A pulley box is open on one side so that its shaft can go in, and this part closes it and carries the shaft's far bearing. Depths count from the box's outer face. There is a recess 62.4 mm across and 3 deep, then a 46 H7 bore; four M3 threads lie in the recess's floor on a 53 mm circle. The bearing, 26 mm outside and 8 wide, lies from 3 to 11 mm deep and brings up to 650 N radially. Behind it a wave washer, 25.6 mm across, needs 1.4 mm of height to press with 40 N. The turning pulley begins 20 mm deep, and nothing may stand out of the box. We need 600 a year, for indoor use.

The bearing must run true to the box's bore, so everything that locates it is turned in one chucking: the spigot, the flange's seating face and the bearing seat. The material is 6061-T6, anodised.

The spigot is 45.98 mm across and 15 long. It ends 18 mm below the box's face, 2 mm short of the pulley. Between spigot and bearing stands a wall 10 mm thick, so 650 N barely loads it.

The 26 mm seat runs 1.4 mm into the flange, which makes the washer's room and leaves a closed floor of 1.6 mm. The flange is 62 mm across and 3 thick and fills the recess flush. Its four holes are countersunk for M3, because a raised head would stand out of the box.

CAD program (CadQuery, mm):

```python
"""Box cap. Its spigot centres it in the box; it carries the far bearing and the wave washer behind it.

z = 0 is the flange's seating face, 3 mm below the box's outer face, and z points out of the box."""

import math
import cadquery as cq

CLEAR = {3: 3.4, 4: 4.5, 5: 5.5, 6: 6.6}
LEAD_IN = 0.5
BOX_W = 72
BOX_POCKET = (36, 44)
BOX_BORE = 46  # lets the pulley in on its shaft, and turns the belt's end round it
BEARING_6000 = (10, 26, 8)
CAP_D = 62
CAP_T = 3
CAP_PCD = 53
CAP_SPIGOT_D = BOX_BORE - 0.02
CAP_SPIGOT = (BOX_W - BOX_POCKET[0]) / 2 - CAP_T
WAVE_H = 1.4
COUNTERSINK_D = 6.72  # ISO 10642 M3


def circle_of(d, angles):
    return [(d / 2 * math.cos(math.radians(a)), d / 2 * math.sin(math.radians(a))) for a in angles]


CAP_SCREWS = circle_of(CAP_PCD, (45, 135, 225, 315))


def turned(points):
    """Revolves the section (radius, z) about z."""
    return cq.Workplane("XZ").polyline(points).close().revolve(360, (0, 0, 0), (0, 1, 0))


seat, spigot = BEARING_6000[1] / 2, CAP_SPIGOT_D / 2
cap = turned([(0, WAVE_H), (seat, WAVE_H), (seat, LEAD_IN - CAP_SPIGOT), (seat + LEAD_IN, -CAP_SPIGOT), (spigot - LEAD_IN, -CAP_SPIGOT), (spigot, LEAD_IN - CAP_SPIGOT),
              (spigot, 0), (CAP_D / 2 - LEAD_IN, 0), (CAP_D / 2, LEAD_IN), (CAP_D / 2, CAP_T), (0, CAP_T)])
cap = (
    cap.faces(">Z")
    .workplane(origin=(0, 0, CAP_T))
    .pushPoints(CAP_SCREWS)
    .cskHole(CLEAR[3], COUNTERSINK_D, 90)
)

result = cap
```
